Design one of the two boards that form an L-shaped foot under a chest of drawers. This is the board whose corner is at its left, seen from outside. Measure from the foot's outer corner and from the board's underside.

The case rests on it at height 67. Its partner meets it at a right angle at the corner, and no end grain should show there. Inside, a corner block ties the boards together with a tongue 8 mm thick that reaches 8 mm into each. The tongue lies between heights 45 and 53 and ends 85 mm from the corner.

A round glide, 22 mm across, goes underneath, 32 mm from the corner and 12.5 mm behind the outer face. Its 3.5 × 15 screw enters the board by 13 mm. On an uneven floor this one glide may bear 850 N. The foot should look light at the floor and carry the case over a longer stretch. Floors get damp-mopped. 8,000 a year.

A board standing on a mopped floor with its edges in view should be solid, so I choose planed oak, lacquered. At 25 mm thick it holds the whole 22 mm glide, with 1.5 mm to spare on each side. The 850 N on the glide's 380 mm² is 2.2 MPa.

The corner is mitred at 45°, which hides the end grain. The sole is 50 mm long, and the free end slopes out at 45° to 117 mm under the case. That gives the light look, and it is one straight saw cut.

The groove for the block is 8.2 mm wide and deep, 0.2 mm over the tongue for glue. It leaves 16.8 mm of wood in front. It keeps its full width up to 85 mm, ends in the cutter's radius and stops about 6 mm short of the sloping end, so it can't be seen. A 2.5 mm pilot, 14 mm deep, takes the glide's screw.

The part in OpenSCAD (millimetres):

```openscad
// Left foot board. Seen from outside, its mitre is at the left.

$fn = 96;

RISE = 70;  // floor to case
FIT = 0.2;  // play of glued joints
SPARE = 1;  // room left beyond a screw, a dowel or a sawn edge
FITTING_SCREW_PILOT = 2.5;
SCREW_IN = 13;  // a screw's length in a board's face
GLIDE_H = 3;
GLIDE_X = 32;
FOOT_H = RISE - GLIDE_H;
FOOT_T = 25;
FOOT_SOLE = 50;
BLOCK_LEG = 60;
BLOCK_T = 22;
TONGUE = 8;
TONGUE_Z = FOOT_H - BLOCK_T + (TONGUE - FIT) / 2;
GLIDE_SPOT = [GLIDE_X, FOOT_T / 2];
eps = 0.01;

module pilot(d, spot, reach = SCREW_IN) {
    translate([spot.x, spot.y, -eps])
        cylinder(d = d, h = reach + SPARE + eps);
}

module board() {
    translate([0, FOOT_T, 0])
        rotate([90, 0, 0])
            linear_extrude(FOOT_T)
                polygon([[0, 0], [FOOT_SOLE, 0], [FOOT_SOLE + FOOT_H, FOOT_H], [0, FOOT_H]]);
}

module mitre() {
    translate([0, 0, -eps])
        linear_extrude(FOOT_H + 2 * eps)
            polygon([[-eps, -eps], [FOOT_T + eps, FOOT_T + eps], [-eps, FOOT_T + eps]]);
}

// groove for the corner block
module groove() {
    translate([0, FOOT_T + eps, TONGUE_Z])
        rotate([90, 0, 0])
            linear_extrude(TONGUE + FIT + eps)
                hull()
                    for (side = [-1, 1])
                        translate([side * (FOOT_T + BLOCK_LEG), 0])
                            circle(d = TONGUE + FIT);
}

difference() {
    board();
    mitre();
    groove();
    pilot(FITTING_SCREW_PILOT, GLIDE_SPOT);
}
```
